Job: drive the output gear of a model servo. The part turns loose on a fixed 1.0 mm hardened pin, at up to 430 rpm and both ways, with grease.

Zero height is the top of the gear below it on the same pin. The driving pinion (12 teeth, module 0.25, shift +0.3) spans -0.17 to 2.25 mm. The output gear (23 teeth, module 0.4, shift -0.3) spans 2.28 to 6.48 mm. Both lie on one axis 5.98 mm from the pin, with a pressure angle of 25 degrees. The cover's ceiling is at 6.68 mm. Above 2.8 mm the cover leaves a radius of only 2.15 mm round the pin; below 2.3 mm it leaves 4.8 mm.

Stall means 8.9 N on the driving side and 26 N at the output gear, at up to 50 °C. Quantity: 200,000 a year.

The output mesh carries the largest tooth force in the servo, so length is what this gear needs. Its 7-tooth pinion is 4.5 mm long and covers the output gear's full 4.2 mm face: 26 / (4.2 x 0.4) = 15 MPa before the tooth's form is counted. I estimate about 50 MPa at the root with the load at the tip, still to be tested. That suits acetal, though at 50 °C little margin is left.

Module 0.4 gives thick teeth, and the tip radius of 1.88 mm still fits the narrow part of the cover. A 1.03 mm bore leaves 0.52 mm of rim under the roots.

Below sits a 36-tooth wheel, 2.05 mm thick, in the same injection moulding. A ring-shaped recess 0.7 mm deep in its underside evens the thickness and hides the gate. The inner hub stays full height and carries the thrust. The gear is 6.55 mm high, with 0.03 mm free below and 0.1 mm above.

The part in build123d (millimetres):

```python
"""Third gear. Its underside is z = 0, which is 0.03 mm above the brief's zero height. TOWER_Z, WELL_Z, GEAR_Z and GEAR_TOP count from the bottom of the servo."""

import collections
import math
from build123d import *

TOWER_Z = 23.5
WALL = 0.7
LEAD_IN = 0.15
SMALL_LEAD_IN = 0.1
RUN = 0.03
WELL_Z = 13.8
Stage = collections.namedtuple("Stage", "module pinion wheel shift pinion_addendum wheel_addendum thinning")
STAGES = [Stage(0.2, 8, 31, 0.4, 0.82, 1.16, 0.13), Stage(0.25, 10, 38, 0.4, 0.92, 1.15, 0.06),
          Stage(0.25, 12, 36, 0.3, 0.97, 1.06, 0.06), Stage(0.4, 7, 23, 0.3, 0.91, 0.99, 0.04)]
PRESSURE_ANGLE, ROOT_GAP, ROOT_ROUND = 25, 0.22, 0.25  # the last two in modules
PIN_D = 1.0
END_PLAY = 0.1
WHEEL_GAP = 0.2
FACE_W = [0.7, 1.1, 2.05, 4.2]
GEAR_Z = [WELL_Z + LEAD_IN + sum(FACE_W[:k]) + k * WHEEL_GAP for k in range(4)]  # undersides of gears 1 to 3 and of the output gear
GEAR_TOP = TOWER_Z - WALL - END_PLAY
WEB_RECESS_D, WEB_RECESS_DEPTH = 6.6, 0.7  # coring under the third wheel
HUB_CORE_D = 3.2
UP = (Align.CENTER, Align.CENTER, Align.MIN)


def polar(radius, degrees):
    return radius * math.cos(math.radians(degrees)), radius * math.sin(math.radians(degrees))


def above(z):
    return Plane.XY.offset(z)


def mouth(place, diameter, z, way, size=LEAD_IN):
    """The lead-in of a hole that starts at z and runs up (1) or down (-1)."""
    with BuildPart() as body:
        with Locations(Plane((*place, z), z_dir=(0, 0, way))):
            Cone(diameter / 2 + size, diameter / 2 - size, 2 * size, align=UP)
    return body.part


def teeth(plane, stage, count, shift, addendum, mate_addendum):
    """An involute gear's outline, with one tooth on +x. The roots are fully round, and no deeper than the mate needs."""
    module, angle = stage.module, math.radians(PRESSURE_ANGLE)
    pitch_r = module * count / 2
    base_r, root_r, tip_r = pitch_r * math.cos(angle), pitch_r + module * (shift - mate_addendum - ROOT_GAP), pitch_r + module * (shift + addendum)
    round_r = root_r + module * ROOT_ROUND
    foot_r = max(base_r, round_r)

    def half_tooth(radius):
        roll = math.acos(min(1, base_r / radius))
        return math.degrees((math.pi / 2 + 2 * shift * math.tan(angle) - stage.thinning) / count + math.tan(angle) - angle - math.tan(roll) + roll)

    flank = [foot_r + (tip_r - foot_r) * share for share in (0, 0.2, 0.55, 1)]
    pitch, foot, tip = 360 / count, half_tooth(foot_r), half_tooth(tip_r)
    with BuildSketch(plane) as outline:
        with BuildLine():
            for centre in (k * pitch for k in range(count)):
                for side in (-1, 1):
                    Spline(*[polar(radius, centre + side * half_tooth(radius)) for radius in flank])
                    if round_r < foot_r:
                        Line(polar(round_r, centre + side * foot), polar(foot_r, centre + side * foot))
                Line(polar(tip_r, centre - tip), polar(tip_r, centre + tip))
                ThreePointArc(polar(round_r, centre + foot), polar(root_r, centre + pitch / 2), polar(round_r, centre + pitch - foot))
        make_face()
    return outline.sketch


def pinion_teeth(number, z):
    stage = STAGES[number]
    return teeth(above(z), stage, stage.pinion, stage.shift, stage.pinion_addendum, stage.wheel_addendum)


def wheel_teeth(number):
    stage = STAGES[number]
    return teeth(Plane.XY, stage, stage.wheel, -stage.shift, stage.wheel_addendum, stage.pinion_addendum)


def compound_gear(stage, top, shaft_d, seat=0.0):
    """The wheel of one stage under the pinion of the next, loose on its shaft. Its thrust face lies that far up in a seat."""
    height = top - GEAR_Z[stage]
    with BuildPart() as gear:
        extrude(wheel_teeth(stage), amount=FACE_W[stage])
        extrude(pinion_teeth(stage + 1, FACE_W[stage]), amount=height - FACE_W[stage])
        Cylinder((shaft_d + RUN) / 2, height, align=UP, mode=Mode.SUBTRACT)
        add(mouth((0, 0), shaft_d + RUN, seat, 1, SMALL_LEAD_IN), mode=Mode.SUBTRACT)
    return gear.part


with BuildPart() as gear:
    add(compound_gear(2, GEAR_TOP, PIN_D))
    with BuildSketch():  # cored from below, to even the walls and to sink the gate
        Circle(WEB_RECESS_D / 2)
        Circle(HUB_CORE_D / 2, mode=Mode.SUBTRACT)
    extrude(amount=WEB_RECESS_DEPTH, mode=Mode.SUBTRACT)

result = gear.part
```
